The crank that drives the robot's upper arm needs a weight at its rear end, giving at least 2 kN m about the shoulder axis when level. Measure x backwards from that axis along the crank, y up, z to the right.

- Seat: the crank's face at x = 700, with four M16 screws from the front at y = 86 and 122, z = ±82, reaching 26 mm in. In front of it, the crank's stem fills z = −106 to 170.
- A rod up to 72 mm wide swings in the middle plane about x = 500, down to 17° above the crank's line.
- A 46 mm rod passes at z = 351.
- A 219 mm cylinder passes at z = −295, at worst from (246, −142) to (1,224, 374).
- The robot's lower arm folds down over the weight. Half a degree past its travel, an 80 mm rubber buffer on its back, at z = −76, lands on the weight's top at about x = 770, y = 160.
- With the weight 20° down, clear the deck. The room to leave for it, gap included, has a radius of 415 mm about a vertical line at 300 mm behind the shoulder; its edge is 330 mm below the shoulder, and it rises to 260 mm below at a radius of 320 mm.

The robot is hosed down. 400 a year.

Mass is wanted in a crowded space, so the shape is a block that fills what its neighbours leave. Cast steel is denser than iron, and our foundry pours sections this thick in steel. About 300 kg at 0.8 m gives 300 × 9.81 × 0.8 = 2.4 kN m.

The block is 644 mm wide, which leaves 6 mm to the rod on the right. It is thickest in the middle and tapers to both ends, where it also draws from the sand. Scoops clear the deck and the passing cylinder, a slot 84 mm wide lets the swinging rod through, and a recess takes the crank's stem. The top takes the lower arm's buffer.

A solid middle would freeze last and could leave a void. A cored pocket there, held through a slot in the seat, makes it freeze sound. Only the seat and two small flats on the top are machined, and four blind M16 holes are tapped 32 mm deep in the seat.

A plain block would have nothing to lift its 300 kg by: slings slip off the tapered ends, and the seat's threads face the crank. So its top has two more M16 holes, 32 mm deep, at x = 825, z = ±150. The top slopes there by about 20°, so each hole stands in a level flat milled 70 mm wide, where a lifting eye's 63 mm ring can turn until its collar bears. Each flat is open on the slope's low side, where water runs off. The holes are plugged once the weight is screwed on.

The part in build123d (millimetres):

```python
"""Counterweight. The origin is on the shoulder axis and X points forward, so the brief's x is -X here."""

import math
from collections import namedtuple
from functools import cache
from build123d import *

PX = (1, 0, 0)
PY = (0, 1, 0)
PZ = (0, 0, 1)
NZ = (0, 0, -1)
SIDES = (-1, 1)
Holes = namedtuple("Holes", "kind d depth out points sunk jig", defaults=(None, False))
PITCH = {3: 0.5, 4: 0.7, 5: 0.8, 6: 1, 8: 1.25, 10: 1.5, 12: 1.75, 16: 2, 20: 1.5, 24: 3}  # M20 is the oil plugs' fine thread


def polar(radius, angle):
    return radius * math.cos(math.radians(angle)), radius * math.sin(math.radians(angle))


SHOULDER_X, SHOULDER_Y = 300, 800
LOWER_ARM = 1280
CRANK = 500
SPRING_PIN, SPRING_Z = 284, -295  # the spring cylinder's pin above the shoulder, and its plane
RANGES = {1: (-180, 180), 2: (-42, 85), 3: (-20, 120), 4: (-300, 300)}
FOLD = 70  # the most that the controller lets axes 2 and 3 differ
LEAD_IN = 0.5
REAM_STOCK = 0.15
EYE_R = 60
OVERRUN = 3
ROD_FORK = 42
STEM_RIGHT = 170
WEIGHT_SEAT = -700
WEIGHT_SCREWS = [(y, s * 82) for y in (86, 122) for s in SIDES]
WEIGHT_SECTIONS = [(0, (-632, 146), (-958, 156), (-934, -178), (-782, -236)), (110, (-638, 138), (-942, 148), (-925, -183), (-785, -235)),
                   (220, (-660, 84), (-893, 112), (-896, -195), (-789, -234)), (322, (-694, -4), (-822, 50), (-848, -213), (-793, -233))]
WEIGHT_SLOT = (-35, 3, -66, 66)  # holds the core
WEIGHT_CUTS = dict(screws=Holes("tap", 16, 32, PX, [(WEIGHT_SEAT, y, z) for y, z in WEIGHT_SCREWS], jig=True),
                   lifting=Holes("tap", 16, 57, PY, [(-825, 160, s * 150) for s in SIDES], (70, 25), jig=True))  # for lifting eyes, and plugged; measured from above the sloping top, with level flats at y = 135
CAN_D = 219


def belt(circles, z=0, inset=0):
    """An outline drawn anticlockwise round circles (x, y, radius); a negative radius is a hollow corner."""
    circles = [(Vector(x, y, z), r - inset) for x, y, r in circles]
    if len(circles) == 1:
        return Wire([Edge.make_circle(circles[0][1], Plane(circles[0][0]))])
    pairs = list(zip(circles, circles[1:] + circles[:1]))
    normals = [math.atan2((b - a).Y, (b - a).X) - math.acos((ra - rb) / (b - a).length) for (a, ra), (b, rb) in pairs]
    edges = []
    for ((a, ra), (b, rb)), now, after in zip(pairs, normals, normals[1:] + normals[:1]):
        sweep = (after - now) % math.tau - math.tau * (rb < 0)
        assert abs(sweep) < 5, f"corner at {b} turns the other way"
        start, half, end = (Vector(math.cos(t), math.sin(t)) for t in (now, now + sweep / 2, after))
        edges += [Edge.make_line(a + start * ra, b + start * rb), Edge.make_three_point_arc(b + start * rb, b + half * rb, b + end * rb)]
    return Wire(edges)


def oblong(x0, x1, y0, y1, r):
    return [(x1 - r, y1 - r, r), (x0 + r, y1 - r, r), (x0 + r, y0 + r, r), (x1 - r, y0 + r, r)]


def prism(circles, z0, z1):
    return Solid.extrude(Face(belt(circles, z0)), (0, 0, z1 - z0))


def block(x0, x1, y0, y1, z0, z1):
    return Solid.make_box(abs(x1 - x0), abs(y1 - y0), abs(z1 - z0), Plane((min(x0, x1), min(y0, y1), min(z0, z1))))


def turned(profile):
    """A solid of revolution about Z through corners (diameter, z) or (diameter, z, fillet radius)."""
    with BuildPart() as piece:
        with BuildSketch(Plane.XZ) as half:
            with BuildLine():
                Polyline([(c[0] / 2, c[1]) for c in profile], close=True)
            make_face()
            for d, z, radius in (c for c in profile if len(c) > 2):
                fillet(half.vertices().sort_by_distance((d / 2, z, 0))[0], radius)
        revolve(axis=Axis.Z)
    return piece.part


def facing(at, out, x=None):
    """The place at a point, with Z along out."""
    return Plane(at, x_dir=x or (PY if abs(out[0]) > 0.9 else PZ if out[0] else PX), z_dir=out).location


def bore(steps, above=4):
    """The room of a stepped bore below z = 0, with a lead-in at each mouth that takes a part."""
    profile, top = [(0, above), (steps[0][0] + 2 * LEAD_IN * has_lead_in(*steps[0], 0), above)], 0
    for d, depth in steps:
        profile += [(d + 2 * LEAD_IN, -top), (d, -top - LEAD_IN)] if has_lead_in(d, depth, top) else [(d, -top)]
        profile.append((d, -depth))
        top = depth
    return turned(profile + [(0, -top)])


def has_lead_in(d, depth, top):
    return d >= 40 and depth - top > 3


def drilled(holes):
    """The room of one hole below z = 0. A blind one goes on for three pitches past its thread, or 2 mm past its dowel."""
    wide, sunk = holes.sunk or (holes.d, 0)
    profile = [(0, 4), (wide, 4), (wide, -sunk), (holes.d, -sunk)] if sunk else [(0, 0.5), (wide, 0.5)]
    if holes.kind in ("tap", "ream"):
        pilot, more = (holes.d - PITCH[holes.d], 3 * PITCH[holes.d]) if holes.kind == "tap" else (holes.d - REAM_STOCK, 2)
        step = [(holes.d, -holes.depth - more)] if holes.kind == "ream" else [(holes.d, -holes.depth), (pilot, -holes.depth)]
        return turned(profile + [*step, (pilot, -holes.depth - more), (0, -holes.depth - more - (0.3 if holes.jig else 0.182) * pilot)])
    return turned(profile + [(holes.d, -holes.depth - 0.5), (0, -holes.depth - 0.5)])


def machine(cuts):
    """Takes seats and holes out of the part that is being built."""
    for cut in cuts.values():
        if isinstance(cut, Holes):
            room = drilled(cut)
            add([facing(p, cut.out) * room for p in cut.points], mode=Mode.SUBTRACT, clean=False)
        elif cut.steps:
            add(facing(cut.at, cut.out) * bore(cut.steps), mode=Mode.SUBTRACT, clean=False)


UPRIGHT = Rot(-90, 0, 0)  # stands what is drawn in plan (X forward, Y left, Z up) in a side view


def rod_way():
    """What the drive rod sweeps above the crank."""
    x, y = polar(500, 90.5 - FOLD - OVERRUN)
    with BuildPart() as way:
        add(prism([(-CRANK, 0, 45), (x - CRANK, y, 56), (-CRANK, 300, 20), (-x - CRANK, y, 56)], -ROD_FORK, ROD_FORK))
        add(prism([(-CRANK, 0, EYE_R + 8)], -ROD_FORK, ROD_FORK))
    return way.part


@cache
def counterweight_skin():
    with BuildPart() as weight:
        add(Solid.make_loft([belt([(x, y, 16) for x, y in corners], z, z * 0.024) for z, *corners in WEIGHT_SECTIONS]))
        mirror(about=Plane.XY)
    return weight.part


@cache
def counterweight_room():
    """The scoops that clear the deck with the arm right up and the spring cylinder with it right down, the drive rod's way, and the recess for the crank's stem."""
    pin, elbow = (Vector(*polar(r, a), SPRING_Z) for r, a in ((SPRING_PIN, 90 + RANGES[3][1]), (LOWER_ARM, 90 + FOLD + OVERRUN)))
    lowest = Rot(0, 0, RANGES[3][0]) * Pos(-SHOULDER_X, -SHOULDER_Y) * UPRIGHT
    with BuildPart() as room:
        add(lowest * turned([(0, 200), (830, 200), (830, 470, 40), (640, 540), (0, 540)]) & block(-900, -600, -320, 0, -340, 340))
        add([rod_way(), Plane(pin, x_dir=NZ, z_dir=elbow - pin) * prism([(0, y, CAN_D / 2 + 5) for y in (0, -CAN_D)], 0, LOWER_ARM)])
        add(Plane.YZ * prism(oblong(-66, 230, -118, STEM_RIGHT + 8, 12), WEIGHT_SEAT, -560))
        add([prism([(-803, 16, 12), (-826, -70, 12)], -235, 235), Plane.YZ * prism(oblong(*WEIGHT_SLOT, 16), -812, WEIGHT_SEAT + 10)])  # cored, to freeze sound
    return room.part


with BuildPart() as weight:
    add(counterweight_skin())
    add(counterweight_room(), mode=Mode.SUBTRACT)
    machine(WEIGHT_CUTS)

result = weight.part
```
